A small glass hatch rises and falls in front of an ice cream tray. We need the side member that joins its guide rod, its cross bar and its pane; two per kiosk, 60 a year.

Heights count from the member's foot, which lands on a steel surround and is the hatch's only stop.

- Guide rod: 12 mm, on the member's axis, entering 38 from below, cross-drilled 5.5 at 25.
- Cross bar: 16 mm square, butting against the inner face at 25, with an M5 thread in its end. The same screw holds a 2 mm sensor lug on the outer face.
- Glass clamp: on the inner face, centred at 160, 55 high and 24 deep, with an M6 thread in its foot.

The front glass is 24 from the axis. The hatch weighs 46 N, and its drive can push with 150 N at its peak, shared by both sides. When shut it is locked from below, through the guide rods; the lock holds 1000 N against anyone who forces the hatch up. Milk, sugar and daily wiping.

Square bar suits this member: flat faces for bar and clamp, and nothing to form. It is 304, which stands daily washing without a coating, sawn to length and drilled.

I take 16 x 16, flush with the cross bar. The rod's hole is 12.1, which leaves 1.95 of wall at its thinnest. It is 42 deep, 4 more than the rod enters. A 5.5 cross hole at 25 lets one M5 screw pass lug, member and rod into the cross bar, so the screw also pins the rod. At the drive's peak it carries 75 N. If the locked hatch is forced and one side takes it all, it carries 1000 N: in double shear 1000 / (2 x 14.2) = 35 N/mm2, still little for an M5, and 1000 / (2 x 1.95 x 5) = 51 N/mm2 on the member's walls, where 304 yields at about 200.

The clamp reaches up to 187.5, so the member is 188 long and backs its full height. The clamp is deeper than the member and stands out 4 at front and back, which leaves 12 to the front glass. Its screw passes a 6.6 hole at 160. Apart from the rod's hole the foot is left plain and square, as it is the stop.

The part in FreeCAD (millimetres):

```python
"""Upright."""

import FreeCAD as App
import Part
from FreeCAD import Vector

X = Vector(1, 0, 0)
CLEAR = {2: 2.4, 2.5: 2.9, 3: 3.4, 4: 4.5, 5: 5.5, 6: 6.6, 8: 9, 10: 11}
TOP = 950
T = 2  # all panels
BAR = 16
UPRIGHT_L = 188
BAR_Z = 977
SIDE_CLAMP_Z = 1112
GUIDE_D = 12
ROD_SOCKET = 38

UPRIGHT_SCREW = Vector(BAR / 2, 0, BAR_Z - TOP - T)
UPRIGHT_CLAMP_SCREW = Vector(BAR / 2, 0, SIDE_CLAMP_Z - TOP - T)

upright = Part.makeBox(BAR, BAR, UPRIGHT_L, Vector(-BAR / 2, -BAR / 2, 0))
upright = upright.cut(Part.makeCylinder((GUIDE_D + 0.1) / 2, ROD_SOCKET + 4))
upright = upright.cut(Part.makeCylinder(CLEAR[5] / 2, BAR, UPRIGHT_SCREW, -X))
upright = upright.cut(Part.makeCylinder(CLEAR[6] / 2, BAR, UPRIGHT_CLAMP_SCREW, -X))

result = upright
Part.show(result)
```
